The motors of our cassette robot live in a clean room above the solvent tanks. Only one member may hang down through the ceiling between them, and that's the part I need.

It joins the underside of the robot's arm, a 38 mm square stainless tube, to the fork's mounting plate, whose upper face is 603.3 mm lower. It goes through a slot that runs along the whole row of tanks and is 32 mm wide. The member must not rub, yet should leave little open, because the slot's draught keeps vapour out of the upper room. It slides up and down in the slot by 462 mm.

Fork and loaded cassette weigh about 6 kg. The robot travels at 500 mm/s, and the cassette enters seats with 2.5 mm of play at each side, so sway matters more than strength. Its lower end meets solvent vapour, not liquid. 12 a year.

Sideways stiffness inside a 32 mm slot is the task, and a square tube gives much of it for its weight. I saw it from 304 tube, 25.4 mm square with 2 mm walls, to 603.3 mm. The steel bears the vapour and welds to the stainless arm.

In the slot it leaves 3.3 mm in front and behind. A 30 mm tube would leave 1 mm, too little for a welded mast that also bends a little. The section is constant and has no holes, so the gap stays the same through the whole lift and no air passes through the wall.

With a second moment of about 16,200 mm⁴, 10 N sideways at the lower end move it by 10 × 603³ / (3 × 193,000 × 16,200) = 0.23 mm. With the same force at the hooks, 206 mm lower, and with the arm's twist it comes to about 1 mm there. 10 N is what the 6 kg take when the robot brakes at 1.7 m/s², from 500 mm/s in 0.3 s. The cassette's foot, which enters the seat, is another 200 mm lower, and a tilt of about 0.0015 adds 0.3 mm: 1.3 mm. Once the robot stands, the foot can swing on by up to twice that, 2.6 mm, which is more than the seats' 2.5 mm. So the drive must be set to brake no harder than 1 m/s², in 0.5 s: that takes 6 N and moves the foot by 0.8 mm, or up to 1.6 mm as it swings. The weight matters little: 60 N on 180 mm² of steel is 0.3 MPa.

The model, in CadQuery:

```python
"""Robot mast."""

import cadquery as cq

LINK_T = 6.35
TUBE = 38
TUBE_R = 3
ARM_Z = 2100
ARM_WALL = 2
MAST = 25.4
YOKE_Z = 1465


def box_tube(length, w, deep, wall):
    outer = cq.Workplane("XY").box(w, deep, length).edges("|Z").fillet(TUBE_R)
    bore = (
        cq.Workplane("XY")
        .box(w - 2 * wall, deep - 2 * wall, length)
        .edges("|Z")
        .fillet(TUBE_R - wall)
    )
    return outer.cut(bore)


MAST_Z = YOKE_Z + 2 * LINK_T

result = box_tube(ARM_Z - TUBE / 2 - MAST_Z, MAST, MAST, ARM_WALL)
```
